- Two of these keep a robot's battery from moving upward. The battery is changed from below, and they should stay in place then.
- Datum: the cast seats on both sides of the battery, with M5 threads 58 mm from the centre line.
- Battery: 80 wide, 3.4 kg, its top 90 above the seats, with a 3 mm foam pad on it that should be squeezed by 1 mm.
- Room: nothing further out than 72 from the centre line, where the wheel suspension starts.
- Worst load: the robot lies upside down with its hatch open, and the pack's 33 N hangs on the two.
- Dry, indoors, next to cables.
- Needed: 8,000 a year.

Upside down, each strap carries 17 N over a span of 86 mm. Taken as a point load in the middle, that is 0.37 N m, and in a strip of 22 × 1.5 it makes 44 MPa. Mild steel takes that easily, so 1.5 mm is enough.

The shape is a hat: two feet on the seats, two legs and a bridge. The bridge's underside stands 92 above the seats. With the battery's top at 90 this leaves 2 mm for the 3 mm pad, which gives the wanted squeeze. The legs stand 86 apart, 3 clear of the battery on each side, so the pack slides out downward without touching the straps.

Each foot has one 5.5 mm hole and ends 67 from the centre line, short of the suspension. A die blanks the strip with its holes, tumbling takes off the burr that could cut into a cable, the brake makes four bends, and zinc covers the edges.

The part in build123d (millimetres):

```python
"""Battery strap, drawn in its place in the robot: z = 0 is the ground, the seats are at z = 46, and x = 0 is the centre line."""

import math
from build123d import *

CUT = Mode.SUBTRACT
UP = (0, 0, 1)
SIDES = (-1, 1)


def pairs(*spots):
    """Each spot on the left and on the right."""
    return [(side * x, *rest) for x, *rest in spots for side in SIDES]


DRAFT = 1
CLEAR = {3: 3.4, 4: 4.5, 5: 5.5, 6: 6.6}  # ISO 273 medium
FLOOR_Z = 28
FOAM_SQUEEZE = 1
BATTERY = (80, 195, 105)
FOAM_T = 3
STRAP_T = 1.5
STRAP_X = 58
CRADLE_Z = 46


def outline(corners):
    """A face from corners (x, y) or (x, y, radius)."""
    if sum(a[0] * b[1] - a[1] * b[0] for a, b in zip(corners, [*corners[1:], corners[0]])) < 0:
        corners = corners[::-1]
    points, turns = [Vector(c[0], c[1]) for c in corners], []
    for k, here in enumerate(points):
        r = corners[k][2] if len(corners[k]) > 2 else 0
        a, b = (points[k - 1] - here).normalized(), (points[(k + 1) % len(points)] - here).normalized()
        half = math.acos(max(-1, min(1, a.dot(b)))) / 2
        turns.append([here + a * (r / math.tan(half)), here + (a + b).normalized() * (r / math.sin(half) - r), here + b * (r / math.tan(half))] if r else [here])
    edges = []
    for turn, following in zip(turns, [*turns[1:], turns[0]]):
        edges += [Edge.make_three_point_arc(*turn)] if len(turn) > 1 else []
        edges += [Edge.make_line(turn[-1], following[0])] if (turn[-1] - following[0]).length > 1e-6 else []
    return Face(Wire(edges))


def strip(points, t):
    """The section of bent sheet whose one face runs through the points; the metal lies to the left, the inside radius is t."""
    ways = [(Vector(b) - Vector(a)).normalized() for a, b in zip(points, points[1:])]
    near, far = [], []
    for p, a, b in zip(points, [ways[0], *ways], [*ways, ways[-1]]):
        turn, q = a.cross(b).Z, Vector(p) + Vector(-a.Y - b.Y, a.X + b.X) * (t / (1 + a.dot(b)))
        radii = (0, 0) if abs(turn) < 1e-9 else (2 * t, t) if turn > 0 else (t, 2 * t)
        near.append((*p, radii[0]))
        far.append((q.X, q.Y, radii[1]))
    return outline(near + far[::-1])


def peg(at, way, d, length, draft=DRAFT):
    """A boss or core pin: d across at its tip, growing along way."""
    plane = Plane(Vector(at), z_dir=way)
    return Solid.make_cone(d / 2, d / 2 + length * math.tan(math.radians(draft)), length, plane) if draft else Solid.make_cylinder(d / 2, length, plane)


def bores(spots, way, d, length):
    return [peg(Vector(at) - Vector(way) * 0.2, way, d, length + 0.2, 0) for at in spots]


BATTERY_Z = FLOOR_Z + FOAM_T
BATTERY_TOP = BATTERY_Z + BATTERY[2]
STRAP_Z = BATTERY_TOP + FOAM_T - FOAM_SQUEEZE

half = BATTERY[0] / 2 + 3
with BuildPart() as strap:
    with BuildSketch(Plane.XZ):
        add(strip([(-STRAP_X - 9, CRADLE_Z), (-half, CRADLE_Z), (-half, STRAP_Z), (half, STRAP_Z), (half, CRADLE_Z), (STRAP_X + 9, CRADLE_Z)], STRAP_T))
    extrude(amount=11, both=True)
    add(bores(pairs((STRAP_X, 0, CRADLE_Z)), UP, CLEAR[5], 3), mode=CUT)

result = strap.part
```
